Three of these move the air in a ceiling fan and together form its visible hub. Buyers expect a natural surface. Datum: the flat underside of the turning motor cover, at the axis; angles from the blade's centreline.

- Cover: M5 threads at 52 mm radius, at -40°, 10° and 40°. Its central boss is 42 mm across and stands 8 mm down.
- Fixed housing, 165 mm across, ends 3 mm above the datum.
- Fixed light pan, 178 mm across, begins 37 mm below it. Keep at least 2 mm from both.
- The screws come from below, through a 2 mm steel plate under each blade. Their heads and disc springs reach 6.4 mm below the wood, where the pan is dished 8 mm deep.
- Each blade fills a third of the circle at the hub.
- Tip radius at most 750 mm.
- All three at 220 rpm: at least 90 m³ of air a minute. Reversible.
- 50 N up or down at the tip without lasting bend.
- Room humidity 35 to 65 %.
- 150,000 a year, in matched sets.

Solid spruce gives the natural surface at low weight. It is carved from both sides on a router, with the grain lengthwise, and varnished. Blades are then weighed into matched sets.

The root is 34 mm thick, which leaves 3 mm to the light pan. It is a third of a ring, 180 mm outside with a 56 mm bore, and stands back 0.4 mm at each seam for swelling. Its 6 mm holes leave the M5 screws play, and their edges lie 14 mm from the seams against splitting. Their uneven angles stop a blade going on upside down.

The tip is at 660 mm. Beyond a narrow neck the blade widens to about 124 mm and thins to 9 mm, then to about 8 mm at the tip, with 11° of pitch at mid-span and about 15° near the tip. With 50 N at the tip, stress peaks near 250 mm radius at about 15 MPa, well below spruce's strength. Edges are rounded by 2 mm and tip corners by 16 mm. Airflow is to be tested.

The part in CadQuery (millimetres):

```python
"""Blade, x along its centreline and z up. The origin is on the fan's axis at the root's underside, 34 mm below the datum."""

from math import cos, degrees, radians, sin, tan
import cadquery as cq

SWEEP = 1320
BLADES = 3
HUB_D, HUB_H, HUB_ARC, SEAM_GAP = 180, 34, 18, 0.4
TIP_R, EDGE_R, BLEND_R = 16, 2, 30
LEADING = [(88, -47), (110, -43), (160, -50), (210, -60), (260, -67), (320, -72), (380, -71.5), (440, -68),
           (500, -62), (560, -54), (620, -43), (655, -35)]
TRAILING = [(84, 44), (105, 37), (128, 36), (160, 39), (210, 45), (260, 49.5), (320, 51.5), (380, 49.5),
            (440, 46.5), (500, 44), (560, 42.5), (620, 40.5), (655, 39)]
SECTIONS = [(-9, 0, 45, 0), (-7, 1, 43, 1.5), (-1.5, 8.5, 38, 5), (6, 13, 31, 9.5), (11.5, 12.5, 25, 10.5),
            (12.5, 11, 21.5, 11), (11.5, 11, 20.5, 11), (10, 11.5, 19, 11.5), (8.5, 12, 17.5, 12), (7.5, 13, 16.5, 13),
            (7, 13.5, 15.5, 13.5), (6.5, 14.5, 14.5, 14.5), (6, 15, 14, 15), (6, 16, 13.5, 16)]
SECTION_X, SECTION_STEP, FORM_HALF, ROOT_L, TIP_DROP = -25, 55, 100, 220, 10
CROWN = 4  # camber of the back
HUB_BORE, BLADE_BOLT_R, BLADE_BOLTS, BLADE_HOLE = 56, 52, (-40, 10, 40), 6  # uneven, so a root fits one way up only


def polar(r, angle):
    return (r * cos(radians(angle)), r * sin(radians(angle)))


def slope(angle):
    return tan(radians(angle))


def heading(start, end):
    return (cq.Vector(*end) - cq.Vector(*start)).normalized()


ROOT_BOLTS = [polar(BLADE_BOLT_R, a) for a in BLADE_BOLTS]


def blade_form():
    """The twisted slab between the blade's flat underside and its crowned back."""
    wires = []
    for k, (under, under_pitch, back, back_pitch) in enumerate(SECTIONS):
        a, b = FORM_HALF * slope(under_pitch), FORM_HALF * slope(back_pitch)
        high, low = (-FORM_HALF, back + b - CROWN), (FORM_HALF, back - b - CROWN)
        section = (
            cq.Workplane("YZ", origin=(SECTION_X + k * SECTION_STEP, 0, 0))
            .polyline([high, (-FORM_HALF, under + a), (FORM_HALF, under - a), low])
            .spline([(0, back), high], includeCurrent=True)
            .close()
        )
        wires.append(section.val())
    return cq.Workplane(obj=cq.Solid.makeLoft(wires))


def blade_blank():
    """The blade's outline, cut square through the board; its root is a third of a ring, less room to swell."""
    half, apex = 180 / BLADES - degrees(2 * SEAM_GAP / HUB_D), SEAM_GAP / sin(radians(180 / BLADES))
    hub_r, hub_end = HUB_D / 2, half - HUB_ARC
    outline = (
        cq.Workplane("XY", origin=(0, 0, -TIP_DROP))
        .moveTo(*polar(hub_r, -half))
        .threePointArc(polar(hub_r, -half + HUB_ARC / 2), polar(hub_r, -hub_end))
        .spline(
            LEADING,
            tangents=(polar(1, 90 - hub_end), heading(LEADING[-2], LEADING[-1])),
            scale=False,
            includeCurrent=True,
        )
        .threePointArc((SWEEP / 2, 0), TRAILING[-1])
        .spline(
            TRAILING[-2::-1] + [polar(hub_r, hub_end)],
            tangents=(heading(TRAILING[-1], TRAILING[-2]), polar(1, 90 + hub_end)),
            scale=False,
            includeCurrent=True,
        )
        .threePointArc(polar(hub_r, half - HUB_ARC / 2), polar(hub_r, half))
        .lineTo(apex, 0)
        .close()
        .extrude(TIP_DROP + HUB_H)
    )
    bore = cq.Workplane("XY", origin=(0, 0, -TIP_DROP)).circle(HUB_BORE / 2).extrude(TIP_DROP + HUB_H)
    return outline.cut(bore).edges("|Z").edges(">X").fillet(TIP_R)


def upright(face):
    return abs(face.normalAt().z) < 0.01


under_root = cq.Workplane("XY", origin=(0, 0, -TIP_DROP)).box(
    2 * ROOT_L, 2 * FORM_HALF, TIP_DROP, centered=(True, True, False)
)
blade = blade_blank().cut(under_root).intersect(blade_form())

# blend the flat root into the twisted faces
wall_edges = blade.faces().filter(upright).edges().vals()
blade = blade.edges().filter(lambda e: not any(e.isSame(w) for w in wall_edges)).fillet(BLEND_R)

# round the rims, but not the seams and the bore
blade = (
    blade.faces()
    .filter(lambda f: upright(f) and f.Center().x > HUB_D / 4)
    .edges()
    .filter(lambda e: abs(e.tangentAt(0.5).z) < 0.9)
    .fillet(EDGE_R)
)

result = (
    blade.copyWorkplane(cq.Workplane("XY", origin=(0, 0, HUB_H)))
    .pushPoints(ROOT_BOLTS)
    .hole(BLADE_HOLE)
)
```
